Airframe for a 45 g drone that bumps into walls; no blade may touch them. Origin: midway between the rotors, at the canopy's foot; x forward, z up; mm.

- Rotors (±25, ±27): propellers Ø40, blades z −5.4 to −2.2, thrust 0.22 N each. Motor faces z −15.3, three M1.4 × 2.5 screws from below on Ø6.6 (front left −46°, 74°, 194°, leads at −106°; others mirrored), central clip Ø2.2.
- Flight board: grommets, bore 2.8, z −4 to 0, on both axes 18 out; 1.4 screws enter there from above. The board keeps 23.8 from rotor axes.
- Battery 60 × 11.5 × 6.5, underside z −15.2, nose x 32; behind it a cap 7 long, 10.5 wide, 9 high. It slides in from the tail, changed by hand. Its top pad, 1.5 thick, wants squeezing to 1. Its leads, two Ø1.3 and one Ø0.5, run from the flight board aft over it, at y ±2.5, to a plug in the cap's tail.
- Charging coil Ø22 × 0.9 under the battery at the origin, 2 wide tab at 55°, close to the landing plate.

Room: 115 × 115. Yearly 5,000.

Knocks and low mass point to polypropylene, and one injection moulding avoids joints. Each rotor gets a ring 5 mm high with a 0.85 mm wall. The 42 mm bore leaves about 1 mm at the tips, and the flared lip is 47 mm across.

Five J-shaped struts, 2.2 × 1.9 mm, carry each motor seat, and a slimmer sixth guides the leads. One main strut alone would bear the thrust at 0.22 × 22 / 0.8 = 6 MPa. The seat is 1.1 mm thick, with the screw heads recessed below.

Webs between the rings carry four posts for the grommets. Hangers and rails cradle the battery, and shoes press its pad. The rear shoes stop its cap, and a tongue 3 × 1 mm latches behind. Lifting it 0.8 mm over 8.6 mm strains it 1.5 × 0.8 / 8.6² = 1.6 %.

The coil snaps into a drained dish with a 0.8 mm floor. All faces draw up or down, so the mould has no slides.

The model, in CadQuery:

```python
"""Frame."""

import math
import cadquery as cq

DRAFT = 1
DUCT_X, DUCT_Y = 25, 27
QUARTERS = {"front left": (1, 1), "front right": (1, -1), "rear right": (-1, -1), "rear left": (-1, 1)}
BORE_R, LIP_R, DUCT_H, DUCT_WALL, LIP_ROUND = 21, 23.5, 5, 0.85, 0.5
FLARE_Z, FLARE_R = -2.2, 22.75
STRUT_ANGLES, LEAD_ANGLE = (14, 58, 135, 177, -65), -106  # front left duct; the motor's leads follow the slim inner strut
STRUT_W, STRUT_T, LEAD_STRUT_W, LEAD_STRUT_T = 2.2, 1.9, 1.5, 1.2
STRUT_LEAN, STRUT_BEND, STRUT_DRAFT = 5, 9.5, 10
SEAT_Z, SEAT_R, SEAT_T, SEAT_RIM, SEAT_H = -15.3, 5.6, 1.1, 0.8, 2.1
MOTOR_PCD = 6.6
MOTOR_SCREW_D = 1.4
CLIP_HOLE = 3
POST_R = 18  # 25.5 flight board pattern, set as a diamond
POSTS = [(POST_R, 0), (0, POST_R), (-POST_R, 0), (0, -POST_R)]
POST_D, POST_PILOT, POST_FOOT_D, POST_WEB, DECK_Z, DECK_T = 2.8, 1.1, 4.8, 2.2, -4, 1.4
BAY_HALF, BAY_H, BAY_DRAFT = 21.5, 6, 3
BRIDGE_X, BRIDGE_HALF, BRIDGE_T = 26, 5.6, 1.2
SHOE_X, SHOE_Y, SHOE_LEAD_IN, LEAD_WAY_W, LEAD_WAY_Z = 22.3, 3.4, 0.6, 1.8, -3.8
LATCH_W, LATCH_T, LATCH_CATCH, LATCH_PLAY, LATCH_TAB = 3, 1, 0.8, 0.15, 4  # its ramp rises at 30 degrees
CELL_L, CELL_W, CELL_H, CELL_NOSE, CELL_Z, CELL_PLAY = 60, 11.5, 6.5, 32, -15.2, 0.3
CELL_CAP = (7, 10.5, 9)
PAD_FITTED = 1
HANGER_X, HANGER_T, RAIL_Y, RAIL_W, RAIL_T = 12.5, 1.6, 7.3, 3.2, 0.9  # the cell's cradle
RX_COIL_D = 22
RX_COIL_T = 0.9
RX_TAB_W = 2
RX_TAB_ANGLE = 55
DISH_H, DISH_FLOOR, DISH_WALL, DISH_PLAY, DRAIN_D = 1.1, 0.8, 1, 0.15, 3
DISH_BARB, DISH_BARB_W, DISH_BARB_H, DISH_SLOT_L = 0.4, 2.4, 1.2, 9
CELL_TAIL, CELL_TOP, CAP_TOP = CELL_NOSE - CELL_L, CELL_Z + CELL_H, CELL_Z + CELL_CAP[2]
CELL_MOUTH = (CELL_TAIL - CELL_CAP[0], 0, CELL_Z + CELL_H / 2)
LATCH_TIP, LATCH_TOP = CELL_MOUTH[0] - LATCH_PLAY - LATCH_TAB, CAP_TOP + LATCH_PLAY + LATCH_T
DISH_R, RX_COIL_TOP = RX_COIL_D / 2 + DISH_PLAY, CELL_Z - DISH_H + RX_COIL_T
DUCTS = [(sx * DUCT_X, sy * DUCT_Y) for sx, sy in QUARTERS.values()]


def tan(degrees):
    return math.tan(math.radians(degrees))


def polar(radius, degrees):
    return radius * math.cos(math.radians(degrees)), radius * math.sin(math.radians(degrees))


def drafted(outline, z, height, draft=DRAFT):
    """A prism from an outline at z, up or down by height, that narrows on its way, or widens if draft is negative."""
    if draft < 0:  # drawn from its wide end, which keeps the corners sharp
        return (
            cq.Workplane("XY", origin=(0, 0, z + height))
            .polyline(outline)
            .close()
            .offset2D(abs(height) * tan(-draft), "intersection")
            .extrude(-height, taper=-draft)
        )
    return cq.Workplane("XY", origin=(0, 0, z)).polyline(outline).close().extrude(height, taper=draft)


def pin(d, z, height, draft=DRAFT):
    """A round boss or core pin, d across at z, up or down by height, that narrows on its way."""
    foot = cq.Vector(0, 0, z), cq.Vector(0, 0, math.copysign(1, height))
    if draft:
        solid = cq.Solid.makeCone(d / 2, d / 2 - abs(height) * tan(draft), abs(height), *foot)
    else:
        solid = cq.Solid.makeCylinder(d / 2, abs(height), *foot)
    return cq.Workplane(obj=solid)


def oblong(width, length, at=(0, 0)):
    """The corners of a rectangle."""
    (x, y), w, h = at, width / 2, length / 2
    return [(x - w, y - h), (x + w, y - h), (x + w, y + h), (x - w, y + h)]


def bowl_r(z):
    """Radius of a duct's bore, which the inner faces of the struts continue."""
    return BORE_R + (z + DUCT_H) * tan(STRUT_LEAN)


def bend():
    """Where the bend from the motor seat's level up into the bowl's wall starts and ends."""
    reach = STRUT_BEND * tan((90 - STRUT_LEAN) / 2)
    dx, dz = polar(reach, 90 - STRUT_LEAN)
    return (bowl_r(SEAT_Z) - reach, SEAT_Z), (bowl_r(SEAT_Z) + dx, SEAT_Z + dz)


def strut(width, depth):
    """A J-shaped strut along +x, from under the lip down and in to the motor seat."""
    top, sunk = -0.8, 0.3
    nose = (width / 2 - depth * tan(STRUT_DRAFT)) / tan(45 - STRUT_DRAFT / 2)
    cheek_y, cheek_drop = polar(nose, STRUT_DRAFT)
    cheek_z = SEAT_Z - depth + nose - cheek_drop
    root = width / 2 + sunk * tan(STRUT_DRAFT)
    start, end = bend()
    way = (
        cq.Workplane("XZ")
        .moveTo(SEAT_R - SEAT_RIM / 2, SEAT_Z)
        .lineTo(*start)
        .tangentArcPoint(end, relative=False)
        .lineTo(bowl_r(top), top)
    )
    return (
        cq.Workplane("YZ", origin=(SEAT_R - SEAT_RIM / 2, 0, 0))
        .moveTo(-cheek_y, cheek_z)
        .lineTo(-root, SEAT_Z + sunk)
        .lineTo(root, SEAT_Z + sunk)
        .lineTo(cheek_y, cheek_z)
        .threePointArc((0, SEAT_Z - depth), (-cheek_y, cheek_z))
        .close()
        .sweep(way)
    )


def duct_outside():
    """The front left duct about its axis, still filled, with its struts and motor seat."""
    struts, lead_strut = strut(STRUT_W, STRUT_T), strut(LEAD_STRUT_W, LEAD_STRUT_T)
    waist, under = (bowl_r(FLARE_Z - 0.3) + DUCT_WALL, FLARE_Z - 0.3), (LIP_R - 0.3, -0.96)
    duct = (
        cq.Workplane("XZ")
        .moveTo(LIP_R - LIP_ROUND, 0)
        .lineTo(0, 0)
        .lineTo(0, -DUCT_H)
        .lineTo(BORE_R + DUCT_WALL, -DUCT_H)
        .lineTo(*waist)
        .radiusArc(under, 2)
        .threePointArc((LIP_R, -LIP_ROUND), (LIP_R - LIP_ROUND, 0))
        .close()
        .revolve(360, (0, 0, 0), (0, 1, 0))
        .union(pin(2 * SEAT_R, SEAT_Z + 0.5, -SEAT_H - 0.5, 3))
    )
    for angle in STRUT_ANGLES:
        duct = duct.union(struts.rotate((0, 0, 0), (0, 0, 1), angle))
    duct = duct.union(lead_strut.rotate((0, 0, 0), (0, 0, 1), LEAD_ANGLE))
    return duct.cut(pin(2 * (SEAT_R - SEAT_RIM), SEAT_Z - SEAT_H, SEAT_H - SEAT_T, 3))  # recess for the screw heads


def duct_hollow():
    """The air way of the front left duct, with the holes of its motor seat."""
    start, end = bend()
    air_way = (
        cq.Workplane("XZ")
        .moveTo(0, SEAT_Z)
        .lineTo(*start)
        .tangentArcPoint(end, relative=False)
        .lineTo(bowl_r(FLARE_Z), FLARE_Z)
        .radiusArc((FLARE_R, 0.05), 2.8)
        .lineTo(FLARE_R, 2)
        .lineTo(0, 2)
        .close()
        .revolve(360, (0, 0, 0), (0, 1, 0))
        .union(pin(CLIP_HOLE, SEAT_Z, -SEAT_T))
    )
    for k in range(3):
        x, y = polar(MOTOR_PCD / 2, LEAD_ANGLE + 60 + 120 * k)
        air_way = air_way.union(pin(MOTOR_SCREW_D + 0.2, SEAT_Z, -SEAT_T).translate((x, y, 0)))
    return air_way


def four(quarter):
    """A front left shape and its three mirror images."""
    return quarter.mirror("XZ", union=True).mirror("YZ", union=True)


def shoe(x0, x1, y0, y1):
    """A wall that hangs between two ducts and presses on the cell's foam, with a lead-in toward the tail."""
    top, sole = -LIP_ROUND, CELL_TOP + PAD_FITTED
    sections = []
    for z, lead in ((top, 0), (sole + SHOE_LEAD_IN, 0), (sole, min(SHOE_LEAD_IN, (x1 - x0) / 3))):
        inset = (top - z) * tan(DRAFT)
        sections.append((z, x0 + lead + inset, x1 - inset, y0 + inset, y1 - inset))
    return lofted(sections)


def cell_latch():
    """A tongue from the rear bridge that hooks behind the cell's cap; a fingernail lifts its tab."""
    under, catch, low = LATCH_TOP - LATCH_T, LATCH_TIP + LATCH_TAB, CAP_TOP - LATCH_CATCH
    points = [
        (-BRIDGE_X, under), (-BRIDGE_X, LATCH_TOP), (catch - LATCH_TAB / 2, LATCH_TOP), (LATCH_TIP, LATCH_TOP + LATCH_T),
        (LATCH_TIP, LATCH_TOP), (catch - 0.6, low), (catch, low), (catch, under),
    ]
    return cq.Workplane("XZ").polyline(points).close().extrude(LATCH_W / 2, both=True)


def dish_barbs():
    """Two barbs on the dish's wall that snap over the receiver coil."""
    tip, back, top = RX_COIL_D / 2 - DISH_BARB, DISH_R + DISH_WALL - 0.15, RX_COIL_TOP + DISH_BARB_H
    points = [(tip, RX_COIL_TOP), (back, RX_COIL_TOP), (back - 0.05, top), (DISH_R, top), (tip, RX_COIL_TOP + 0.4)]
    barb = cq.Workplane("YZ").polyline(points).close().extrude(DISH_BARB_W / 2, both=True)
    return barb.mirror("XZ", union=True)


def dish_slots():
    """A slot in the dish's floor under each barb, which lets the wall spring."""
    floor, spread = CELL_Z - DISH_H - DISH_FLOOR, math.degrees(DISH_SLOT_L / DISH_R)
    angles = [90 + spread * (k / 6 - 0.5) for k in range(7)]
    points = [polar(DISH_R + 0.1, a) for a in angles] + [polar(DISH_R - 1, a) for a in reversed(angles)]
    return drafted(points, floor, RX_COIL_TOP - floor, 0).mirror("XZ", union=True)


def frame_outside():
    top = -LIP_ROUND
    hanger = lofted([  # from a duct's wall down the side of the cell
        (z, HANGER_X - t / 2, HANGER_X + t / 2, RAIL_Y - 1.5, y1)
        for z, y1, t in (
            (CELL_Z - RAIL_T / 2, RAIL_Y - 0.1, HANGER_T),
            (-DUCT_H + 0.5, RAIL_Y + 2.9, HANGER_T + 0.4),
            (top, RAIL_Y + 3.2, HANGER_T + 0.55),
        )
    ])
    frame = (
        four(duct_outside().translate((DUCT_X, DUCT_Y, 0)))
        .union(shoe(BRIDGE_X - BRIDGE_T / 2, BRIDGE_X + BRIDGE_T / 2, -BRIDGE_HALF, BRIDGE_HALF))
        .union(drafted(oblong(BRIDGE_T, 2 * BRIDGE_HALF - 1, (-BRIDGE_X, 0)), top, LEAD_WAY_Z - top))  # the cell's leads pass under it, beside the latch's root
        .union(drafted(oblong(BRIDGE_T, 2 * (SHOE_Y - LEAD_WAY_W) + 0.2, (-BRIDGE_X, 0)), top, CAP_TOP + LATCH_PLAY - top))
        .union(cell_latch())
    )
    for x0, x1 in ((SHOE_X, BRIDGE_X + BRIDGE_T / 2), (CELL_TAIL - 0.1, -SHOE_X)):  # the cell's cap stops against the rear pair
        frame = frame.union(shoe(x0, x1, SHOE_Y, BRIDGE_HALF).mirror("XZ", union=True))
    for side in (1, -1):
        frame = (
            frame
            .union(drafted(oblong(BRIDGE_X - BAY_HALF - 1, 2 * BRIDGE_HALF - 1, (side * (BRIDGE_X + BAY_HALF + 1) / 2, 0)), top, -RAIL_T))
            .union(drafted(oblong(2 * (DUCT_X - BORE_R) - 0.8, 2, (0, side * DUCT_Y)), top, -DUCT_H + 1))
            .union(drafted(oblong(POST_WEB, 14, (side * POST_R, 0)), top, DECK_Z - DECK_T - top))
            .union(drafted(oblong(12, POST_WEB, (0, side * POST_R)), top, DECK_Z - DECK_T - top))
            .union(drafted(oblong(2 * HANGER_X + HANGER_T + 0.2, RAIL_W, (0, side * (RAIL_Y - RAIL_W / 2))), CELL_Z, -RAIL_T, 3))
        )
    frame = frame.union(four(hanger))
    for x, y in POSTS:
        frame = frame.union(pin(POST_FOOT_D, DECK_Z + 0.5, -DECK_T - 0.5).translate((x, y, 0)))
        frame = frame.union(pin(POST_D + 0.6, 0, DECK_Z).translate((x, y, 0)))
    return (
        frame
        .union(pin(2 * (DISH_R + DISH_WALL), CELL_Z, -DISH_H - DISH_FLOOR, 3))
        .union(dish_barbs())
        .cut(dish_slots())
    )


def frame_bay(duct_side):
    """The board's bay between the ducts and round its posts, the room over the latch, and the cradle with the coil's dish."""
    (x, y), root = (HANGER_X - HANGER_T / 2 + 0.1, RAIL_Y + 0.2), 0.1 - BRIDGE_X - BRIDGE_T / 2
    round_dish = both_sides([(x, y), *[polar(DISH_R + DISH_WALL + 0.3, angle) for angle in range(65, 120, 10)], (-x, y)])
    coil_tab = drafted(oblong(2 * DISH_WALL, RX_TAB_W + 0.3, (DISH_R + 0.1, 0)), CELL_Z, RX_COIL_T / 2 - DISH_H - 0.1, 3)
    bay = drafted(oblong(2 * BAY_HALF, 2 * BAY_HALF), DECK_Z, BAY_H, -BAY_DRAFT)
    for duct_x, duct_y in DUCTS:
        bay = bay.cut(duct_side.translate((duct_x, duct_y, 0)))
    bay = (
        bay
        .union(drafted(oblong(2 * HANGER_X + HANGER_T + 1, CELL_W + 2 * CELL_PLAY), CELL_Z, DECK_Z - CELL_Z + 0.5, -DRAFT))
        .union(drafted(oblong(root - LATCH_TIP + 1, LATCH_W + 0.1, ((root + LATCH_TIP - 1) / 2, 0)), LATCH_TOP, -LATCH_TOP, -DRAFT))
        .cut(cell_latch())
        .union(drafted(round_dish, CELL_Z, DECK_Z - CELL_Z + 0.5, -2))
        .union(pin(2 * DISH_R, CELL_Z, -DISH_H, 3))
        .union(coil_tab.rotate((0, 0, 0), (0, 0, 1), RX_TAB_ANGLE))  # clocks the coil by its tab
        .cut(dish_barbs())
        .cut(dish_slots())
    )
    for post_x, post_y in POSTS:
        bay = bay.cut(pin(POST_D + 0.05, DECK_Z, -DECK_Z, 0.6).translate((post_x, post_y, 0)))
        bay = bay.union(pin(POST_PILOT + 0.05, 0, DECK_Z - DECK_T, 0.5).translate((post_x, post_y, 0)))
    return bay


def lofted(sections):
    """A body with flat sides through rectangles, each given as z, x0, x1, y0, y1."""
    wires = [
        cq.Workplane("XY", origin=((x0 + x1) / 2, (y0 + y1) / 2, z)).rect(x1 - x0, y1 - y0).val()
        for z, x0, x1, y0, y1 in sections
    ]
    return cq.Workplane(obj=cq.Solid.makeLoft(wires, True))


def both_sides(points):
    return [*points, *[(x, -y) for x, y in reversed(points) if y]]


result = (
    frame_outside()
    .cut(four(duct_hollow().translate((DUCT_X, DUCT_Y, 0))))
    .cut(frame_bay(pin(2 * LIP_R, DECK_Z, BAY_H, BAY_DRAFT)))
    .cut(pin(DRAIN_D, CELL_Z, -DISH_H - DISH_FLOOR, 0))  # drains the dish
)
```
